A satellite aerial has to sit on the front hatch of an unmanned aeroplane, level, facing the sky and out of the rain. It needs a cover that also carries it.

- Aerial: a disc 40 mm across and 10 mm thick, 40 g, bonded by its top face. Its 3 mm lead leaves from below through a 12 mm hole in the hatch.
- Datum: the hatch's surface at that hole. The surface is 3 mm lower 42 mm ahead, 2 mm higher 42 mm behind, and 2 mm lower 40 mm to each side.
- Nothing over the aerial may block radio signals.
- Loads: a few newtons of wind at 35 m/s, and hands when the hatch is lifted off.
- Make 40 a year.

The cover must let radio through and fit a surface that curves both ways. Powder-printed PA12 does both, and at 40 a year it saves a mould. Paint without metal in it protects the outside.

The outline is 80 x 84 mm with 3 mm side walls. The underside is cut to the hatch's curve with a 0.12 mm bond line, so the whole rim glues down and keeps water out.

Inside, the ceiling is flat and level, 15 mm above the datum. The aerial is bonded to it, and 5 mm stays free beneath for the lead to turn into its hole. Outside, the roof is crowned across the aircraft on a 400 mm radius so that rain runs off. This makes it 5 mm thick in the middle and about 3 at the sides. The top edge is rounded by 3 mm.

The model, in FreeCAD:

```python
"""Front aerial housing.

x runs to port, y aft and z up from the seam between the halves of the pod, the aeroplane's body; the hatch is part of its upper half.
The brief's datum, the hatch's surface at the lead's hole, lies at (0, -686, 79.9).
"""

import math

import FreeCAD as App
import Part
from FreeCAD import Vector

BOND = 0.12
POD_Z, POD_FULL, POD_DRAFT = 594, (2.4, 2.5), 0.03
POD_ROWS = [(-972, 0, 0, 0), (-960, 27, 22, 36), (-930, 54, 40, 68), (-880, 82, 54, 100), (-800, 112, 69, 131), (-700, 132, 79, 154),
            (-550, 146, 86, 172), (-350, 151, 91, 181), (-150, 151, 97, 187), (100, 150, 100, 186), (300, 145, 95, 175), (433, 134, 60, 166)]
NOSE_Y = POD_ROWS[0][0]
POD_END = POD_ROWS[-1][0]
FRONT_HOUSING, FRONT_HOUSING_Y, FRONT_HOUSING_TOP = (80, 84), -686, 694
Y = Vector(0, 1, 0)


def sin(degrees):
    return math.sin(math.radians(degrees))


def cos(degrees):
    return math.cos(math.radians(degrees))


def curve(points):
    spline = Part.BSplineCurve()
    spline.interpolate(Points=points, Parameters=[float(k) for k in range(len(points))])
    return spline.toShape()


def between(xs, values, x):
    """The value at x on a smooth curve through the given ones that never overshoots them."""
    steps = [b - a for a, b in zip(xs, xs[1:])]
    rates = [(b - a) / h for a, b, h in zip(values, values[1:], steps)]
    slopes = [rates[0], *(2 * p * q / (p + q) if p * q > 0 else 0 for p, q in zip(rates, rates[1:])), rates[-1]]
    k = min(max(sum(a <= x for a in xs) - 1, 0), len(steps) - 1)
    t, h = (x - xs[k]) / steps[k], steps[k]
    return (1 + 2 * t) * (1 - t) ** 2 * values[k] + t * (1 - t) ** 2 * h * slopes[k] + t * t * (3 - 2 * t) * values[k + 1] + t * t * (t - 1) * h * slopes[k + 1]


def spaced(start, end, count):
    return [start + (end - start) * k / (count - 1) for k in range(count)]


def rounded_block(size, y, corner, top, depth):
    """A block centred on (0, y) with rounded upright edges, reaching down from top."""
    block = Part.makeBox(size[0], size[1], depth, Vector(-size[0] / 2, y - size[1] / 2, top - depth))
    upright = [e for e in block.Edges if e.BoundBox.ZLength > depth / 2]
    return block.makeFillet(corner, upright)


POD_RUN = [math.sqrt(row[0] - NOSE_Y) for row in POD_ROWS]


def pod_sizes(y):
    """Half width, height and depth at y."""
    return [between(POD_RUN, [row[k] for row in POD_ROWS], math.sqrt(max(y - NOSE_Y, 0))) for k in (1, 2, 3)]


def pod_point(sizes, side, angle):
    """The point (x, z) at that angle from port on the upper (1) or lower (-1) half of a section."""
    n, high = (POD_FULL[0], sizes[1]) if side > 0 else (POD_FULL[1], sizes[2])
    grow = (abs(cos(angle)) ** n + abs(sin(angle)) ** n) ** (-1 / n)
    return (sizes[0] - POD_DRAFT * high * abs(sin(angle)) * grow) * cos(angle) * grow, side * high * sin(angle) * grow


def pod_arc(sizes, side):
    return [pod_point(sizes, side, a) for a in spaced(0, 180, 25)]


def pod_body(side):
    """The upper (1) or lower (-1) half of the pod; it reaches past the seam and the firewall."""
    wires = []
    for run in [u * u for u in spaced(0.7, 20, 20)] + spaced(440, POD_END + 12 - NOSE_Y, 25):
        y = NOSE_Y + run
        arc = [Vector(x, y, z) for x, z in pod_arc(pod_sizes(y), side)]
        past = -side * 5
        corners = [arc[-1], Vector(arc[-1].x, y, past), Vector(arc[0].x, y, past), arc[0]]
        lines = [Part.LineSegment(a, b).toShape() for a, b in zip(corners, corners[1:])]
        wires.append(Part.Wire([curve(arc)] + lines))
    return Part.makeLoft(wires, True, False, False, 8)


def housing_ceiling(size, top, crown):
    return top - 3 - crown + math.sqrt(crown ** 2 - (size[0] / 2) ** 2)


FRONT_CROWN = 400
size = FRONT_HOUSING
y = FRONT_HOUSING_Y
top = FRONT_HOUSING_TOP
corner = 5
crown = FRONT_CROWN

cover = rounded_block(size, y, corner, top - POD_Z + 5, 70)
cover = cover.common(Part.makeCylinder(crown, 2 * size[1], Vector(0, y - size[1], top - POD_Z - crown), Y))
crown_face = max(cover.Faces, key=lambda f: f.CenterOfMass.z)
cover = cover.makeFillet(min(corner - 2, 8), crown_face.Edges)
cover = cover.cut(rounded_block((size[0] - 6, size[1] - 6), y, corner - 2, housing_ceiling(size, top, crown) - POD_Z, 70))
cover = cover.cut(pod_body(1).translated(Vector(0, 0, BOND)))

result = cover
Part.show(result)
```
